On our bench plane, the casting that carries the blade slides 1 mm each way from mid-setting to change the mouth opening. We need the screw that moves it.

It turns in an M5 hole, tapped about 9 mm deep in a wall of the body. A forked steel plate on the sliding casting must follow it both ways. The plate is 3 mm thick with a slot 6.6 mm wide, open at the bottom, and drops over the screw from above. At mid-setting its near face stands 10 mm from the wall. The screw's axis runs about 8 mm above the body's floor and 7 mm below the casting.

The rear handle is in line with the screw, so a 5.5 mm screwdriver reaches it 19 degrees off axis. Allow for 1 N·m. Damp workshop, 20,000 a year.

The plate has to push and pull, so the screw carries a groove between two 10 mm collars. The groove is 3.3 mm wide for the 3 mm plate, and its neck is 6 mm for the 6.6 mm slot. The 5 mm collar radius clears both floor and casting.

The shank is 15 mm long. About 7 mm of it is in the wall at mid-setting and 6 to 8 mm over the travel, so it doesn't reach the bottom of the thread.

A 5.5 mm blade held 19 degrees aside lifts one corner by 5.5 × tan 19° = 1.9 mm. I make the slot 2.5 mm deep, in a head 4 mm thick, so that the blade still bites across its width.

At 1 N·m the M5 core sees about 80 MPa in shear, which soft cold-heading steel bears. The blank is headed and slotted and its thread rolled. Heading can't form a groove between two collars, so that is turned afterwards. Zinc plating protects it from damp.

The model, in OpenSCAD:

```openscad
/*
Adjusting screw.
*/

$fn = 96;

M5 = 5;
DRIVER_SLOT = 1.2;
ADJUSTER_D = 10;
ADJUSTER_L = 15;
ADJUSTER_NECK = 6;
ADJUSTER_COLLAR = 2;
ADJUSTER_GROOVE = 3.3;
ADJUSTER_HEAD = 4;
ADJUSTER_SLOT = 2.5;  // deep enough for a 5.5 screwdriver that passes the tote 19 degrees aside

head_fillet = 0.5;
head_z = ADJUSTER_COLLAR + ADJUSTER_GROOVE;
top_z = head_z + ADJUSTER_HEAD;
eps = 0.01;

module profile() {
    polygon(concat(
        [
            [0, -ADJUSTER_L],
            [M5 / 2, -ADJUSTER_L],
            [M5 / 2, 0],
            [ADJUSTER_D / 2, 0],
            [ADJUSTER_D / 2, ADJUSTER_COLLAR],
            [ADJUSTER_NECK / 2, ADJUSTER_COLLAR],
            [ADJUSTER_NECK / 2, head_z],
            [ADJUSTER_D / 2, head_z]
        ],
        [
            for (a = [0 : 3.75 : 90])
                [ADJUSTER_D / 2 - head_fillet + head_fillet * cos(a),
                 top_z - head_fillet + head_fillet * sin(a)]
        ],
        [[0, top_z]]
    ));
}

module screw() {
    difference() {
        rotate_extrude() profile();

        translate([-15, -DRIVER_SLOT / 2, top_z - ADJUSTER_SLOT])
            cube([30, DRIVER_SLOT, ADJUSTER_SLOT + eps]);
    }
}

screw();
```
